In the base of a hydraulic jack, a coil spring holds a ball on its seat and so limits the pressure. I need the piece that loads that spring and lets the test stand adjust it.

Datum is the spring's outer end at its nominal setting, where it pushes with 115 N. The spring is 8.4 mm outside, of 1.6 mm wire. The bore around your piece is threaded M10 x 1, from 2.9 mm inside the datum to 13.6 mm outside it. A sealed cap comes in after setting, and its inner end stops 6.6 mm outside the datum. The two must not touch, or the cap would shift the setting.

It is turned from the front with a plain screwdriver, once, and then has to stay put. It sits in oil at tank pressure. One per jack, 3,000 a year.

A short headless screw is enough: M10 x 1, 5.5 mm long. At the nominal setting it ends 1.1 mm short of the cap, so there is about a turn of outward adjustment before they could meet. Inward, the thread has 2.9 mm to spare.

The 0.5 mm chamfers leave a flat face 9 mm across, so the whole 8.4 mm spring end is supported. The other end has a slot 1.5 wide and 1.5 deep for the screwdriver.

The 1 mm pitch gives a fine setting. Its thread angle is about 2 degrees, so the spring's 115 N can't turn it back.

The load is light and oil protects the surface, so free-cutting steel without a coating will do. It is threaded and parted off the bar, then slotted.

The model, in build123d:

```python
"""Overload screw. Sets the overload spring, deep in its bore and under the cap; origin at the face that bears on the spring"""

from build123d import *

LEAD_IN = 0.5
OVERLOAD_THREAD = 10
OVERLOAD_L = 5.5
OVERLOAD_GLAND_D = 12
SLOT_W, SLOT_H = 1.5, 1.5
ON_BASE = (Align.CENTER, Align.CENTER, Align.MIN)
HANGING = (Align.CENTER, Align.CENTER, Align.MAX)

with BuildPart() as screw:
    Cylinder(OVERLOAD_THREAD / 2, OVERLOAD_L, align=ON_BASE)
    chamfer(screw.edges().filter_by(GeomType.CIRCLE), LEAD_IN)
    with Locations((0, 0, OVERLOAD_L)):
        Box(OVERLOAD_GLAND_D, SLOT_W, SLOT_H, align=HANGING, mode=Mode.SUBTRACT)

result = screw.part
```
